- A household robot of 2.6 kg drives on two wheels; this part gives them their grip.
- It sits on a rigid ABS hub, 22 mm wide, 61 mm across in the middle and 60.6 mm at both edges.
- The axle runs 35 mm above the floor.
- Beside the hub 1 mm is free on each side. Overhead the housing leaves a radius of 38 mm.
- Normal load 8 N; the whole robot may stand on one wheel.
- Torque 0.12 N m, 0.5 N m at peak, at 75 rpm in both directions.
- Floors: tiles, wood and low rugs, dry or damp, and the edges of door sills.
- 200,000 a year.

The axle's height fixes the diameter at 70 mm, which leaves 4.5 mm of rubber on the hub. I mould TPE straight over the hub, so there is no ring to stretch on and nothing to creep round. At peak torque the joint sees 0.5/0.0305 = 16 N over some 4,200 mm², which is next to nothing.

For sill edges and damp floors there are two rows of 24 grooves, 1.5 to 1.6 mm deep. They are 2.8 mm wide at the side and narrow to 2.4 mm at the inner end. The rows are half a pitch apart, so that a groove meets the edge every 4.6 mm of the tread. Each groove opens to its own side and stops 0.8 mm short of the middle. The mould parts there, and both halves draw straight off without slides. The tread falls slightly toward the edges, and its shoulders are bevelled.

CAD program (FreeCAD, mm):

```python
"""Tyre. Two rows of treads, half a pitch apart. z runs along the axle, and z = 0 is the wheel's middle."""

import math
import FreeCAD as App
import Part
from FreeCAD import Vector

WHEEL_D = 70
WHEEL_WIDTH = 22
RIM_D = 61
TREADS = 24


def pocket(width, depth, start, end, draft):
    """A pocket at the tyre's edge that lies at start and narrows downward to end."""
    x, y, height = width / 2, depth / 2, start - end
    inset = height * math.tan(math.radians(draft))
    solid = Part.makeWedge(-x, 0, -y, -y + inset, -x + inset, x, height, y, y - inset, x - inset)
    solid.rotate(Vector(0, 0, 0), Vector(1, 0, 0), -90)
    solid.translate(Vector(WHEEL_D / 2, 0, start))
    return solid


def turned(*profile):
    """A solid of revolution from (radius, z) corners."""
    points = [Vector(radius, 0, z) for radius, z in profile]
    face = Part.Face(Part.makePolygon(points + points[:1]))
    return face.revolve(Vector(0, 0, 0), Vector(0, 0, 1), 360)


half, r = WHEEL_WIDTH / 2, RIM_D / 2

# One row of treads, from the wheel's middle to its side
row = turned((r, 0), (WHEEL_D / 2, 0), (WHEEL_D / 2 - 0.1, half - 1), (WHEEL_D / 2 - 0.8, half), (r - 0.2, half))
gap = pocket(3.4, 2.8, half, 0.8, 1)
angles = [k * 360 / TREADS for k in range(TREADS)]
row = row.cut([gap.rotated(Vector(0, 0, 0), Vector(0, 0, 1), a) for a in angles])

# A quarter pitch of turn, then the row flipped over, puts the two rows half a pitch apart
row = row.rotated(Vector(0, 0, 0), Vector(0, 0, 1), 0.25 * 360 / TREADS)
tyre = row.fuse(row.rotated(Vector(0, 0, 0), Vector(1, 0, 0), 180)).removeSplitter()

result = tyre
Part.show(result)
```
